- Fixed core of a small brushless motor that drives a drone's rotor. Datum: motor axis, z = 0 at the rim of the cup that holds it.
- Cup: floor at z = -3.7, 20.8 mm across there. Three M2 screws come up through the floor on a 13 mm circle.
- Stator: bore 7 mm, from z = 0.5 to 4.5. Its windings hang down to z = -0.3, outside a radius of 4.6 mm.
- Shaft: 2 mm, in two bearings 5 mm across and 2.5 mm wide. A clip under the lower bearing carries the thrust.
- The rotor's hub rests on the upper bearing at z = 5.3; the rotor's plate passes over the stator at z = 5.7.
- Wires leave downward 7.2 mm from the axis, in a grommet made for a 4.2 mm hole in a 3 mm wall.
- 2.75 N of thrust upward, 12,000 rpm. Need: 80,000 a year.

Both bearings must share one axis, or the shaft binds at 12,000 rpm. I turn the base from 6061-T6 bar and cut both 4.99 mm seats in one chucking, the far one by back-boring. Aluminium also leads the stator's heat away.

The seats lie at the two ends, which puts the bearings' middles 6.5 mm apart, as far as the height allows. Between them the bore narrows to 4 mm. Thrust pulls the lower bearing up against that shoulder, so it doesn't rely on the press fit.

The stem is 6.96 mm, a glued fit in the stator, and leaves almost 1 mm of wall round the upper bearing. An 8.4 mm shoulder sets the stator's height and passes inside the windings. The flange, 20.6 mm across and 3 mm thick, centres in the cup, takes the M2 threads and stays 0.4 mm below the windings. Three 4.2 mm holes lie between the threads; one takes the wires.

CAD program (OpenSCAD, mm):

```openscad
// Motor base.

$fn = 96;

CUP_DEPTH = 3.7;
STATOR_BORE = 7;
STATOR_Z = 0.5;
BASE_D = 20.6;
BASE_FLANGE = 3;
BASE_TOP = 5.3;
BASE_SHOULDER_D = 8.4;
BASE_BORE = 4;
MOTOR_SCREW_R = 6.5;
MOTOR_THREAD = 2;
BASE_HOLE_R = 7.2;
BASE_HOLE_D = 4.2;
BEARING_D = 5;
BEARING_W = 2.5;
STEM_D = STATOR_BORE - 0.04;
BEARING_SEAT_D = BEARING_D - 0.01;
EDGE = 0.3;
eps = 0.01;

low = -CUP_DEPTH;
seat = BEARING_SEAT_D / 2;
bore = BASE_BORE / 2;
stem = STEM_D / 2;

// Three holes through the flange, d across, on a circle of radius r.
module flange_holes(r, d, first = 0) {
    for (k = [0 : 2])
        rotate([0, 0, first + 120 * k])
            translate([r, 0, low - eps])
                cylinder(d = d, h = BASE_FLANGE + 2 * eps);
}

module base() {
    difference() {
        rotate_extrude()
            polygon([
                [seat + EDGE, low],
                [BASE_D / 2 - EDGE, low],
                [BASE_D / 2, low + EDGE],
                [BASE_D / 2, low + BASE_FLANGE],
                [BASE_SHOULDER_D / 2, low + BASE_FLANGE],
                [BASE_SHOULDER_D / 2, STATOR_Z],
                [stem, STATOR_Z],
                [stem, BASE_TOP - EDGE],
                [stem - EDGE, BASE_TOP],
                [seat + EDGE, BASE_TOP],
                [seat, BASE_TOP - EDGE],
                [seat, BASE_TOP - BEARING_W],
                [bore, BASE_TOP - BEARING_W],
                [bore, low + BEARING_W],
                [seat, low + BEARING_W],
                [seat, low + EDGE]
            ]);
        flange_holes(MOTOR_SCREW_R, MOTOR_THREAD);
        flange_holes(BASE_HOLE_R, BASE_HOLE_D, 60);
    }
}

base();
```
